- Deck of a label head; printer and reels stand on it.
- Plan positions (x, y) from the conveyor's centre. Guide rods that the deck passes when lifted end at y = -325.
- Yoke arms below: M8 threads at x = 150.5 and 619.5, y = -625, -585 and -545.
- Applicator beam, below, 120 mm wide, ending at x = 139: M8 threads at x = 99 and 126, y = -528 and -452. It bends the joint with 30 N m.
- Printer: M6 threads at x = 305 and 460, y = -590 and -390.
- Bearing housings of 40 mm at (770, -698), (715, -392) and (767, -626), each with three M5 screws on a 52 mm circle.
- Guide rollers, M6: (608, -484) and (560, -394.5). Rewind motor, M6: (683, -492) and (747, -492). Air tube, 8 mm: (225, -372).
- Electrical boxes below, centred at (228, -545) and (538, -545): M5 on 80 x 152 mm.
- Stop pins of the dancer arm, 6 mm, pressed in: (806.3, -554.9) and (713.8, -564.6).
- M4 threads: spring anchor (864, -747); block of the brake band (808.4, -654.9) and (812.6, -672.5); earth terminal, on the underside (430, -640); set screw of the air tube, from the edge at y = -360.
- Printer 11 kg, label roll 7 kg.
- 60 a year.

Printer, reels and rollers steer one label web, so they should share one flat face. I use a single aluminium plate, 12.7 mm thick. It weighs about 8 kg; steel would weigh nearly three times as much, and the operator lifts it.

The outline follows what stands on it. It widens round the two reels and narrows elsewhere. A tab 120 mm wide reaches out to x = 85 mm and overlaps the applicator's beam. There 30 N m causes less than 15 MPa across the screw holes.

The thickness lets M8 and M6 heads sink flush, so they foul neither the web above nor the boxes below. It also gives the M5 threads for the housings and boxes ample depth.

The outline is laser-cut. The three housing seats are bored on the mill at 40.1 mm, since they set the reel axes. The other holes are drilled in a jig, and the two for the stop pins are then reamed to 6 H7, so that the pins hold. Last, the plate is anodised. The pin holes, the earth terminal's thread and a 12 mm spot round it on the underside are masked first, since the layer would narrow the holes and insulate the terminal.

The part in OpenSCAD (millimetres):

```openscad
// Head plate.

$fn = 96;
eps = 0.01;

GAUGE_16 = 1.52;
THICK = 12.7;
SLAB = 15.88;
BAR = 19.05;
COLUMN_X = 385;
BOX_BOLTS = [for (x = [-76, 76], y = [-40, 40]) [x, y]];
HEAD_EARTH_AT = [430, -640];
YOKE_HALF = 244;
YOKE_SCREW_Y = [-625, -585, -545];
YOKE_ARM_X = YOKE_HALF - BAR / 2;
PLATE_LEFT = COLUMN_X - YOKE_HALF;
BEAM_Y = [-550, -430];
LAP_X = 85;
HEAD_OUTLINE = [
    [PLATE_LEFT, -665], [600, -665], [720, -760], [880, -760],
    [880, -520], [760, -360], [PLATE_LEFT, -360],
    [PLATE_LEFT, BEAM_Y[1]], [LAP_X, BEAM_Y[1]],
    [LAP_X, BEAM_Y[0]], [PLATE_LEFT, BEAM_Y[0]]
];
LAP_SCREWS = [for (x = [99, 126], y = [-528, -452]) [x, y]];
ENGINE_SCREWS = [for (x = [305, 460], y = [-590, -390]) [x, y]];
CONTROL_BOX = [228, -545];
SUPPLY_BOX = [538, -545];
LABEL_Y = -385;
AIR_TUBE = [225, -372];
AIR_TUBE_D = 8;
SUPPLY = [770, -698];
REWIND = [715, -392];
IDLER = [608, -484];
DANCER = [767, -626];
HOUSING_D = 40;
HOUSING_PCD = 52;
DANCER_W = 22;
DANCER_HOME = -19;
DANCER_SWING = 50;
DANCER_STOP_AT = 80;
STOP_PIN_D = 6;
CROSSBAR = [-32, 62, 10, 26];
SPRING_EYE_X = [-25, 55];
EYE_REACH = 6.3;
ANCHOR = [864, -747];
BRAKE_R = 38;
BAND_T = 3;
BAND_WRAP = 205;
BAND_HOLE_AT = [22, 24];
BAND_BLOCK = [THICK, 28, SLAB];
BAND_BLOCK_SCREWS = [[0, -9], [0, 9]];
ROLLER_D = 19;
ENTRY = [560, LABEL_Y - ROLLER_D / 2];  // leads the web straight into the engine
REWIND_CENTRES = 100;
REWIND_POST_X = 32;
REWIND_MOTOR = [REWIND[0], REWIND[1] - REWIND_CENTRES];
CLEAR = [[3, 3.4], [4, 4.5], [5, 5.5], [6, 6.6], [8, 9], [10, 11]];
SINK = 2.24;

function shifted(points, at) = [for (p = points) at + p];

function turned(p, a) = [p[0] * cos(a) - p[1] * sin(a), p[0] * sin(a) + p[1] * cos(a)];

function ring(pcd, count, start = 0) =
    [for (k = [0 : count - 1]) turned([pcd / 2, 0], start + 360 * k / count)];

DECK_SCREWS = [for (s = [-1, 1], y = YOKE_SCREW_Y) [COLUMN_X + s * YOKE_ARM_X, y]];
HOUSING_SCREWS = ring(HOUSING_PCD, 3, 30);
REWIND_POSTS = [[-REWIND_POST_X, 0], [REWIND_POST_X, 0]];
DANCER_STOPS = [
    for (stop = [[0, 1], [DANCER_SWING, -1]])
        DANCER + turned([stop[1] * (DANCER_W + STOP_PIN_D) / 2, DANCER_STOP_AT], DANCER_HOME + stop[0])
];
BRAKE_EYE = DANCER + turned([SPRING_EYE_X[0], CROSSBAR[2] - EYE_REACH], DANCER_HOME);
BAND_OUTSIDE = BRAKE_R + BAND_T;
TO_BRAKE_EYE = BRAKE_EYE - SUPPLY;
BAND_LEAN = acos((BAND_OUTSIDE + GAUGE_16 / 2) / norm(TO_BRAKE_EYE));
BAND_BLOCK_ANGLE = atan2(TO_BRAKE_EYE[1], TO_BRAKE_EYE[0]) + BAND_LEAN + BAND_WRAP;
BAND_BLOCK_AT = [BAND_OUTSIDE + BAND_BLOCK[0] / 2, BAND_HOLE_AT[1]];
AIR_SCREW = [AIR_TUBE[0], HEAD_OUTLINE[5][1], THICK / 2];

// Holes through the plate.
module bore(d, points) {
    for (p = points)
        translate([p[0], p[1], -eps])
            cylinder(d = d, h = THICK + 2 * eps);
}

// Countersunk clearance holes for ISO 10642.
module sink(size, points, from_top = true) {
    clearance = lookup(size, CLEAR);
    depth = (SINK * size - clearance) / 2;
    bore(clearance, points);
    for (p = points)
        translate([p[0], p[1], from_top ? THICK : 0])
            mirror([0, 0, from_top ? 0 : 1])
                translate([0, 0, -depth])
                    cylinder(r1 = clearance / 2, r2 = SINK * size / 2 + eps, h = depth + eps);
}

module outline(points, radius) {
    offset(r = radius) offset(delta = -radius)
        offset(r = -radius) offset(delta = radius)
            polygon(points);
}

difference() {
    linear_extrude(THICK) outline(HEAD_OUTLINE, 8);

    sink(8, concat(DECK_SCREWS, LAP_SCREWS));
    sink(6, shifted(REWIND_POSTS, REWIND_MOTOR));
    sink(6, concat(ENGINE_SCREWS, [IDLER, ENTRY]), from_top = false);

    for (middle = [CONTROL_BOX, SUPPLY_BOX])
        bore(5, [for (b = BOX_BOLTS) middle + [b[1], b[0]]]);

    for (reel = [SUPPLY, REWIND, DANCER]) {
        bore(HOUSING_D + 0.1, [reel]);
        bore(5, shifted(HOUSING_SCREWS, reel));
    }

    bore(STOP_PIN_D, DANCER_STOPS);
    bore(4, [ANCHOR, HEAD_EARTH_AT]);
    translate(SUPPLY)
        rotate(BAND_BLOCK_ANGLE)
            bore(4, shifted(BAND_BLOCK_SCREWS, BAND_BLOCK_AT));

    bore(AIR_TUBE_D + 0.1, [AIR_TUBE]);
    translate(AIR_SCREW + [0, eps, 0])
        rotate([90, 0, 0])
            cylinder(d = 4, h = AIR_SCREW[1] - AIR_TUBE[1] + eps);
}
```
